Two angular-contact bearings carry the ball screw of a vertical axis. I need the piece that keeps them in their block.

Centre everything on the screw's axis. The bearings' outer rings are 22 mm across and stand 0.2 mm proud of the block's top. The inner ring is 13 mm across and turns; so does a 12 mm spacer on top of it, 3 mm high, with a locknut 15 mm across its corners above that. The block's top is 36 mm wide and has M3 threads on a 25 mm square.

When the tool runs onto something hard, the screw pushes the rings upwards with 560 N. There must be no end play. Quantity: 300 a year.

The piece must press on the outer rings only and hold 560 N. A flat plate does that, cut by laser from 2 mm 304 and tumbled.

Its hole is 18 mm. It covers the outer rings by 2 mm all round and clears the turning inner ring by 2.5 mm. The locknut starts 3 mm above the rings, so it turns 1 mm above the plate.

The rings stand 0.2 mm proud, so the plate meets them before it meets the block, and its four screws pull it tight on them. That takes out the end play.

Each screw holds 140 N. The plate is weakest across the middle of its sides, where the hole leaves 17 mm of sheet. The two screws beyond that line pull 12.5 mm from it and the ring pushes back about 7 mm from it, so they bend it with 2 x 140 x 5.5 = 1,540 N mm. That is roughly 136 MPa in 2 mm sheet. In 1 mm sheet it would be over 500 MPa, and the plate would bend.

The screws must be tightened to more than 140 N each, or the rings lift under load. But nothing supports the plate under them, because of the 0.2 mm gap. At the usual 1 N m an M3 screw pulls about 1,700 N. 304 yields at 205 MPa, so the plate gives way at 205 x 17 x 2² / 4 = 3,500 N mm, or about 320 N a screw. Its corners therefore bend down by the 0.2 mm, rest on the block and stay slightly bent.

The plate still presses on the rings with well over 1,000 N, about twice the 560 N, and the block takes the rest of the screws' pull. So tighten them to 1 N m, with threadlocker. To keep the plate from yielding at all, they would have to stay under 210 N each, about 0.13 N m, and at so small a torque a screw's pull is too uncertain to be sure of 140 N.

The outline is 35 mm square, half a millimetre inside the block's sides, with 2 mm corners.

CAD program (CadQuery, mm):

```python
"""Bearing retainer."""

import cadquery as cq

CLEARANCE = {3: 3.4, 4: 4.5, 5: 5.5, 6: 6.6, 8: 9}
HOUSING_W = 36
RETAINER_T = 2
RETAINER_BOLTS = 25

retainer = (
    cq.Workplane("XY")
    .rect(HOUSING_W - 1, HOUSING_W - 1)
    .extrude(RETAINER_T)
    .edges("|Z")
    .fillet(2)
)
retainer = retainer.cut(cq.Workplane("XY").circle(18 / 2).extrude(RETAINER_T))
retainer = retainer.cut(
    cq.Workplane("XY")
    .rarray(RETAINER_BOLTS, RETAINER_BOLTS, 2, 2)
    .circle(CLEARANCE[3] / 2)
    .extrude(RETAINER_T)
)

result = retainer
```
